This piece joins a plastic product pipe to a steel food line, and is also where the pipe is held.

Datum: the shoulder of the plastic pipe, z away from the pipe.
- Pipe end: M64 x 2 outside thread from z 4 to 19, then a nose 57.8 mm across to z 28.4. A silicone ring, 57.5 x 50 x 2, seals on the nose's end and is pressed to 1.6 mm.
- A slit clamp ring, bore 76.1, grips the piece from z 0.5 to 12.5. A plate with a 76.6 mm hole follows, to z 17.5.
- At z 83 it ends in a 2 inch IDF male part to ISO 2853: thread 64.05 mm, 8 per inch, nose 56 x 2 mm.
- Bore 47.6 mm.
- A hose hangs 150 N on its outer end. 6 bar, 80 °C, food contact.
- It must be screwed home with a hand tool.
- 120 a year.

Both ends are threads on one axis round a wetted bore, so this is a turned part in 316. Socket and bore are cut in the first chucking, neck and IDF thread in the second.

The sleeve is 76 mm across, a slip fit in the clamp ring, and 36 mm long. Inside are 18 mm of M64 x 2, a relief, and a 58 mm bore to a seat at 30 mm. With the sleeve home on the shoulder, the ring keeps 1.6 mm.

A 52 mm neck links the sleeve to the IDF part. Its wall is 2.2 mm, and the hose bends it by 150 × 47 / 4110 = 1.7 MPa.

A hole 6 mm across and 4 deep, at z 28, takes a pin spanner. It is clear of clamp and plate, and does not reach the socket's thread.

The part in FreeCAD (millimetres):

```python
"""End fitting."""

import math
import FreeCAD as App
import Part
from FreeCAD import Vector

BORE = 47.6
SLEEVE_D = 76
SLEEVE_L = 36
NECK_D = 52
SOCKET_THREAD = 64
SOCKET_THREAD_L = 18
SOCKET_RELIEF = 4
SEAL_BORE, SOCKET_DEPTH = 58, 30
SPANNER_AT, SPANNER_D, SPANNER_DEPTH = 28, 6, 4  # a pin spanner screws the fitting home
IDF_D, IDF_PITCH, IDF_THREAD_L, IDF_NOSE_D, IDF_NOSE_L = 64.05, 3.175, 13, 56, 2
IDF_FLANKS = 29
IDF_ROOT_W = 1.2
IDF_ROOT_D = 60.6
FITTING_L = 83
IDF_CHAMFER = 2


def turned(*points):
    """A half section of (radius, z) points, to be revolved about z."""
    corners = [Vector(r, 0, z) for r, z in points]
    return Part.makePolygon(corners + corners[:1])


IDF_THREAD_END = FITTING_L - IDF_NOSE_L
IDF_THREAD_START = IDF_THREAD_END - IDF_THREAD_L
IDF_FIRST_GROOVE = IDF_THREAD_START - IDF_PITCH
SOCKET_RELIEF_D = 64.5
SPANNER_HOLE = Vector(0, SLEEVE_D / 2 - SPANNER_DEPTH, SPANNER_AT)


def idf_groove(root, mouth, z):
    """One turn of the union's trapezoidal groove, from its root's radius out past the crest."""
    wide = IDF_ROOT_W / 2 + abs(mouth - root) * math.tan(math.radians(IDF_FLANKS / 2))
    section = turned((root, z - IDF_ROOT_W / 2), (mouth, z - wide), (mouth, z + wide), (root, z + IDF_ROOT_W / 2))
    helix = Part.makeHelix(IDF_PITCH, IDF_PITCH, root)
    helix.translate(Vector(0, 0, z))
    return Part.Wire(helix.Edges).makePipeShell([section], True, True)


def fitting_section():
    """Sleeve, male part and socket, each from its own end of the fitting."""
    sleeve, male, seal, relief = SLEEVE_D / 2, IDF_D / 2, SEAL_BORE / 2, SOCKET_THREAD_L + SOCKET_RELIEF
    return ([(sleeve - 0.5, 0), (sleeve, 0.5)],
            [(IDF_NOSE_D / 2, FITTING_L), (IDF_NOSE_D / 2, IDF_THREAD_END), (male - IDF_CHAMFER, IDF_THREAD_END), (male, IDF_THREAD_END - IDF_CHAMFER),
             (male, IDF_THREAD_START + IDF_CHAMFER), (male - IDF_CHAMFER, IDF_THREAD_START), (NECK_D / 2, IDF_THREAD_START), (NECK_D / 2, SLEEVE_L), (sleeve - 1, SLEEVE_L), (sleeve, SLEEVE_L - 1)],
            [(SOCKET_THREAD / 2, 0), (SOCKET_THREAD / 2, SOCKET_THREAD_L), (SOCKET_RELIEF_D / 2, SOCKET_THREAD_L), (SOCKET_RELIEF_D / 2, relief),
             (seal + 0.6, relief), (seal, relief + 1), (seal, SOCKET_DEPTH), (BORE / 2, SOCKET_DEPTH), (BORE / 2, FITTING_L)])


sleeve, male, socket = fitting_section()
fitting = Part.Face(turned(*sleeve, *male[::-1], *socket[::-1])).revolve(Vector(0, 0, 0), Vector(0, 0, 1), 360)
for k in range(6):
    fitting = fitting.cut(idf_groove(IDF_ROOT_D / 2, IDF_D / 2 + 0.3, IDF_FIRST_GROOVE + k * IDF_PITCH))
fitting = fitting.cut(Part.makeCylinder(SPANNER_D / 2, SPANNER_DEPTH + 1, SPANNER_HOLE, Vector(0, 1, 0)))

result = fitting
Part.show(result)
```
